At the front of a conveyor lane a thin roller turns the belt round. One arm on each side plate holds it; design the right-hand one. Datum: the roller's axis, x to the rear.
- The roller runs in a 608 bearing (8 × 22 × 7), whose outer ring must float 0.5 mm endways.
- Two M5 screws in the side plate, at x = 113 and 169 on the axis' level, clamp the arm.
- An M5 screw pushes forward on the arm's rear end, at x = 183, to tension the belt: 300 N per arm, with 6 mm of adjustment.
- For cleaning, the roller must be pushed back about 12 mm and tipped upward about the front screw, with both screws only eased.
- Room outside the side plate: 12.2 mm, including 3.5 mm screw heads.
- Crumbs, wet wiping. 72 a year.

The arm must slide, then let go of one screw without that screw coming out. It is laser-cut from 7.94 mm stainless plate, which with the screw heads takes 11.4 of the 12.2 mm, and then milled.

Two slots, 24 × 5.1 mm and centred at x = 110 and 166, give 6.4 mm forward for tension and 12.4 mm back. An 8 mm gate at x = 156 opens the rear slot to the top edge. With the arm pushed back, the rear screw stands in the gate. As the roller tips up, the arm's rear end drops clear of it, while the front screw stays as the pivot.

The gate leaves 6.5 mm of the 21 mm height below it. There 300 N, 7.25 mm off centre, gives about 45 MPa.

The bearing's seat is 22.02 mm wide and 7 mm deep, in a 27 mm eye. The ring sits 6.5 mm in, so it can float. An 18 mm hole behind leaves a thin lip that stops it.

The part in CadQuery (millimetres):

```python
"""Nose arm."""

import cadquery as cq

THICK = 7.94
LEAD_IN = 0.5
NOSE_Y = -205
NOSE_ARM_L = 183
NOSE_ARM_H = 21
NOSE_EYE = 27
NOSE_SCREWS = (-92, -36)
NOSE_SLOT = (24, 5.1)
NOSE_SLOT_AHEAD, GATE_AHEAD, GATE_W = 3, 13, 8  # pushed back, the nose tips up on its front screws while the rear ones leave by the gates
NOSE_SLOTS = [(y - NOSE_Y - NOSE_SLOT_AHEAD, 0) for y in NOSE_SCREWS]
NOSE_BEARING = (8, 22, 7)
NOSE_SEAT = NOSE_BEARING[1] + 0.02  # G7


def nose_arm_blank():
    return (
        cq.Workplane("XY")
        .circle(NOSE_EYE / 2)
        .extrude(THICK)
        .moveTo(NOSE_ARM_L / 2, 0)
        .rect(NOSE_ARM_L, NOSE_ARM_H)
        .extrude(THICK)
        .moveTo(0, 0)
        .circle(NOSE_BEARING[1] / 2 - 2)
        .cutBlind(THICK)
        .moveTo(NOSE_SCREWS[1] - NOSE_Y - GATE_AHEAD, NOSE_ARM_H / 2)
        .slot2D(NOSE_ARM_H + GATE_W, GATE_W, 90)
        .cutBlind(THICK)
    )


arm = (
    nose_arm_blank()
    .pushPoints(NOSE_SLOTS)
    .slot2D(*NOSE_SLOT)
    .cutBlind(THICK)
    .moveTo(0, 0)
    .circle(NOSE_SEAT / 2)
    .cutBlind(NOSE_BEARING[2])
)

# The chamfer at the seat's mouth.
result = arm.edges(cq.selectors.NearestToPointSelector((0, 0, 0))).chamfer(LEAD_IN)
```
